- Carries 30 A from a clamped wire to a pair of contact springs in a receptacle.
- Datum: axis of the terminal screw, square to the plate; "forward" is toward the plug.
- Screw: 4.83 mm thread, 2 N m, about 2,000 N. It pulls on a 4 mm radius ball under its head and must rock from -4° to 9°.
- Clamp: 13 mm square, 4.2 mm from the plate's inner face when open. It must press evenly without bending the screw.
- Wire: 16 to 8 AWG, parallel to the forward direction, 4.3 mm to one side.
- Springs: fixed on the inner face by two 2 mm rivets, 10.2 mm forward, 4.4 mm apart.
- Housing: notches 15.3 mm wide and 2.3 mm thick, from 6.7 to 13.2 mm forward, ending on a ledge; rear stop 8.2 mm behind.
- 250,000 a year.

Current and clamping force meet in this plate. It is 2 mm half-hard brass C260, 15 × 21.2 mm, made flat in a progressive die.

The screw's ball sits on the edge of a 6.2 mm hole, which leaves the shank room to rock. Beside that hole 8.8 × 2 = 17.6 mm² remains, or 1.7 A/mm².

Two ridges 0.3 mm high bite the wire, 4.6 mm to one side of the screw. On the other side, also at 4.6 mm, two pegs 1.2 mm high prop the clamp. Each side takes about 1,000 N, so the screw is pulled straight. The plate then bends at roughly 1,000 × (4.6 − 2.0) / (15 × 2² / 6) ≈ 260 MPa. Half-hard C260 yields at about 360 MPa and holds; soft strip yields at 150 MPa or less and would bend, so the order must name the temper.

The pegs are half-sheared to 0.6 of the thickness, so they stay joined to the sheet. The front corners are rounded to 4.5 mm and find the notches easily.

CAD program (CadQuery, mm):

```python
"""Binding plate. Its outer face lies on z = 0, with the screw's hole at the origin."""

import cadquery as cq

SCREW_DEPTH = 43
PLATE_W = 15
PLATE_END = 51
PLATE_T = 2
PLATE_FRONT = 29.8
PLATE_HOLE = 6.2
PLATE_NOSE = 4.5
CORNER = 1.5
RIDGE_L, RIDGE_W, RIDGE_H, RIDGE_SIDE, RIDGE_AT = 2.2, 2, 0.3, -4.6, 4.5
PEG_D, PEG_H, PEG_SIDE, PEG_AT = 2.4, 1.2, 4.6, 3.5
RIVET_HOLE = 2.1
RIVET_DEPTH = 32.8
RIVET_PITCH = 4.4
RIVETS = [(side * RIVET_PITCH / 2, SCREW_DEPTH - RIVET_DEPTH) for side in (-1, 1)]


def emboss(sheet, shape, place, thickness):
    """Raises the shape from a sheet's face, and sinks it into the back."""
    sunk = shape.translate(place)
    return sheet.union(sunk.translate((0, 0, -thickness))).cut(sunk)


def ridge():
    return (
        cq.Workplane("XY")
        .rect(RIDGE_L + 2 * RIDGE_H, RIDGE_W + 2 * RIDGE_H)
        .extrude(RIDGE_H, taper=45)
        .rotate((0, 0, 0), (1, 0, 0), 180)
    )


def peg():
    return cq.Workplane("XY").circle(PEG_D / 2).extrude(-PEG_H)


plate = (
    cq.Workplane("XY")
    .center(0, SCREW_DEPTH - (PLATE_FRONT + PLATE_END) / 2)
    .rect(PLATE_W, PLATE_END - PLATE_FRONT)
    .extrude(-PLATE_T)
    .edges("|Z").edges(">Y").fillet(PLATE_NOSE)
    .edges("|Z").edges("<Y").fillet(CORNER)
)
holes = (
    cq.Workplane("XY")
    .circle(PLATE_HOLE / 2)
    .extrude(-PLATE_T)
    .pushPoints(RIVETS)
    .circle(RIVET_HOLE / 2)
    .extrude(-PLATE_T)
)
plate = plate.cut(holes)

for form, side, along in ((ridge(), RIDGE_SIDE, RIDGE_AT), (peg(), PEG_SIDE, PEG_AT)):
    for y in (along, -along):
        plate = emboss(plate, form, (side, y, 0), PLATE_T)

result = plate
```
